A thin cable tube runs through each of three joints in a robot arm, and this part steadies its far end and holds the encoder's read head true to it. It rests on two pillars with M2.5 threads, 33 mm either side of the axis at 160° and 340°; from their tops, a 15 x 21 x 4 mm ball bearing spans -1 to +3 mm, the read head hangs below on two M2 screws 15.5 mm from the axis on the same line, a circuit board lies at +5 mm, and its socket comes down 19 mm out at 3°. Loads are slight, but the joint is assembled at 20 °C and may reach 70 °C inside; 3,000 a year.

Only the bearing's bore needs accuracy, so I cut the outline from 3 mm 5052 sheet by laser and bore that one hole afterwards. The plate is a 27 mm disc with a 7 mm wide bar across it to the two pillars. Everything beside the bar stays open, including the way for the board's socket.

At 3 mm thick it leaves 2 mm under the board for low screw heads. The bearing stands 1 mm out below, and the read head centres on that edge directly.

The bore is 0.01 mm under the bearing. Warmed by 50 K, aluminium outgrows the steel ring by about 0.012 mm over 21 mm, so the press fit alone would let go. Retaining compound holds it.

The model, in CadQuery:

```python
"""Large encoder plate."""

import cadquery as cq

RACE_GRIP = 0.005         # off the radius of the bore that grips the bearing
CLEARANCE = {2: 2.4, 2.5: 2.9, 3: 3.4, 4: 4.5, 5: 5.5, 6: 6.6}
SMALL_SCREW = 2.5
HEAD_SCREW = (2, 4)
BRIDGE = 3
BRIDGE_WIDTH = 7

tube_bearing = (15, 21, 4)
bridge_angle = 160
board_circle = 33
head_circle = tube_bearing[1] / 2 + 5

plate = (
    cq.Workplane("XY")
    .circle(tube_bearing[1] / 2 + 3)
    .extrude(BRIDGE)
    .union(
        cq.Workplane("XY")
        .slot2D(2 * board_circle + BRIDGE_WIDTH, BRIDGE_WIDTH, bridge_angle)
        .extrude(BRIDGE)
    )
    .faces(">Z").workplane(origin=(0, 0, 0))
    .hole(tube_bearing[1] - 2 * RACE_GRIP)
    .polarArray(board_circle, bridge_angle, 360, 2)
    .hole(CLEARANCE[SMALL_SCREW])
    .polarArray(head_circle, bridge_angle, 360, 2)
    .hole(HEAD_SCREW[0])
)

result = plate
```
